This plate joins a knife cutter's lifting head to the cross carriage and carries its guides. x runs from the lift's centre line, z up from the rails' lower ends.

- Carriage behind: M6 threads at (46.5, 21), (46.5, 191), (-13.5, 50) and (-13.5, 148). Allow 3 mm of height adjustment each way; heads may not stand proud.
- Two rails, 12 mm wide and 170 long, at x ±27, feet 1 mm behind the front face. Seven M3 screws each, from z 10 at 25 pitch. One rail is the datum; the other must be free to align.
- Motor bracket in front: M5 screws from behind at x ±22, z 178 and 200; 4 mm dowels at x ±22, z 189. Its lip begins at z 212.3.
- Lower stop: M4 at x ±8.25, z 18.5; 4 mm dowels at x 0, z 13 and 21.
- Switch flag: M3 at x 59.1, z 128 and 136.
- Load: 2.8 kN between stop and bracket.
- 400 a year.

Everything is located from the front face, so the plate is milled from rolled 6061-T6 with seats, dowel holes and threads cut from that side in one set-up, then anodised.

Thickness is 10 mm. The M6 heads sink 6.5 mm and keep 3.5 mm of metal under them. The M5 heads sink 5.3 mm from behind. The rail screws still have 9 mm for thread.

The left rail seat is 12.06 mm wide and forms the datum. The right one is 12.5 mm, so its rail can align itself before it is tightened. Both seats run out at the bottom edge and end 3.5 mm above the rails, so their corner radii stay clear of the rail ends.

The carriage slots give 3.5 mm of adjustment each way. Dowel holes are reamed to 3.98 mm for a press fit. Two 4 mm dowels at each end share the 2.8 kN at 113 MPa in shear. The outline is 127 x 212 mm, its top edge 0.3 mm below the bracket's lip.

The part in CadQuery (millimetres):

```python
"""Back plate."""

import cadquery as cq

CLEAR = {3: 3.4, 4: 4.5, 5: 5.5}
SINK = {3: (6, 3.3), 4: (7.5, 4.3), 5: (9, 5.3)}
EDGE = 0.5  # chamfer round the front face
LEAD = 0.3  # lead-in of the dowel holes
DOWEL_GRIP = 0.02  # undersize reamer for the hole that an m6 dowel is pressed into
PLATE_LEFT, PLATE_W, PLATE_H, PLATE_R = -40, 127, 212, 2
PLATE_T = 10
SLOT_X, SLOT_PITCH, SLOT_PLAY = 46.5, 170, 7
SLOT_W, SLOT_SINK_W, SLOT_SINK_DEPTH = 6.6, 11, 6.5  # for ISO 4762 M6 bolts into the cutter's carriage
INNER_SLOT_X, INNER_SLOT_Z = -13.5, (50, 148)  # second pair of slots
SEAT_DEPTH, SEAT_R = 1, 3.5  # seats for the rails
SEAT_PLAY = (0.06, 0.5)  # the left rail is the datum; the right one floats until the slide has set it parallel
RAIL_X = 27
RAIL_W = 12
RAIL_L = 170
RAIL_PITCH = 25
RAIL_END = 10
ZB_Z = 167
ZB_SCREW_X, ZB_SCREW_Z, ZB_DOWEL_Z = 22, (11, 33), 22
FOOT_SCREW_X = 8.25
FOOT_SCREW_Z = 18.5
FOOT_DOWEL_Z = (13, 21)
SLIDE_W = 83
SWITCH_H = 7.4
SWITCH_GAP = 1.3
Z_SWITCH_Z = 113.5
Z_SWITCH_SINK = 0.6
Z_HOME = 11
FLAG_H = 15
FLAG_SCREW_X = 9.5
FLAG_SCREW_PITCH = 8
Z_SWITCH_X = SLIDE_W / 2 - Z_SWITCH_SINK
FLAG_X, FLAG_Z = Z_SWITCH_X + SWITCH_H + SWITCH_GAP, Z_SWITCH_Z + Z_HOME
FRONT = cq.Workplane("XZ")  # local points are (x, z)
REAR = cq.Workplane("ZX", origin=(0, PLATE_T, 0))  # local points are (z, x)
SIDES = (-1, 1)

PLATE_SLOTS = [(SLOT_X, (PLATE_H + s * SLOT_PITCH) / 2) for s in SIDES] + [(INNER_SLOT_X, z) for z in INNER_SLOT_Z]
RAIL_HOLE_Z = list(range(RAIL_END, RAIL_L, RAIL_PITCH))
PLATE_M3_SEATED = [(s * RAIL_X, z) for s in SIDES for z in RAIL_HOLE_Z]
PLATE_M3 = [(FLAG_X + FLAG_SCREW_X, FLAG_Z + (FLAG_H + s * FLAG_SCREW_PITCH) / 2) for s in SIDES]
PLATE_M4 = [(s * FOOT_SCREW_X, FOOT_SCREW_Z) for s in SIDES]
PLATE_M5 = [(s * ZB_SCREW_X, ZB_Z + z) for s in SIDES for z in ZB_SCREW_Z]
PLATE_ZB_DOWELS = [(s * ZB_SCREW_X, ZB_Z + ZB_DOWEL_Z) for s in SIDES]
PLATE_FOOT_DOWELS = [(0, z) for z in FOOT_DOWEL_Z]
DOWEL_D = 4 - DOWEL_GRIP


def plate_seat(x, width):
    """Shallow seat for a rail, open at the plate's lower edge."""
    return (
        cq.Workplane("XZ")
        .moveTo(x - width / 2, -2 * SEAT_R)
        .rect(width, RAIL_L + 3 * SEAT_R, centered=False)
        .extrude(-SEAT_DEPTH)
        .edges("|Y")
        .fillet(SEAT_R)
    )


part = (
    cq.Workplane("XZ")
    .moveTo(PLATE_LEFT, 0)
    .rect(PLATE_W, PLATE_H, centered=False)
    .extrude(-PLATE_T)
    .edges("|Y")
    .fillet(PLATE_R)
    .faces("<Y")
    .edges()
    .chamfer(EDGE)
)

for s, play in zip(SIDES, SEAT_PLAY):
    part = part.cut(plate_seat(s * RAIL_X, RAIL_W + play))

# Slots, sunk from the front
part = part.copyWorkplane(FRONT).pushPoints(PLATE_SLOTS).slot2D(SLOT_PLAY + SLOT_W, SLOT_W, 90).cutBlind(-PLATE_T)
part = (
    part.copyWorkplane(FRONT)
    .pushPoints(PLATE_SLOTS)
    .slot2D(SLOT_PLAY + SLOT_SINK_W, SLOT_SINK_W, 90)
    .cutBlind(-SLOT_SINK_DEPTH)
)

# Screw holes
part = part.copyWorkplane(FRONT).pushPoints(PLATE_M3_SEATED + PLATE_M3).hole(3)
part = part.copyWorkplane(FRONT).pushPoints(PLATE_M4).hole(4)
part = part.copyWorkplane(REAR).pushPoints([(z, x) for x, z in PLATE_M5]).cboreHole(CLEAR[5], *SINK[5])

# Dowel holes; the upper pair has a lead-in on both faces
part = (
    part.copyWorkplane(FRONT)
    .pushPoints(PLATE_ZB_DOWELS + PLATE_FOOT_DOWELS)
    .cskHole(DOWEL_D, DOWEL_D + 2 * LEAD, 90)
)
part = (
    part.copyWorkplane(REAR)
    .pushPoints([(z, x) for x, z in PLATE_ZB_DOWELS])
    .cskHole(DOWEL_D, DOWEL_D + 2 * LEAD, 90)
)

result = part
```
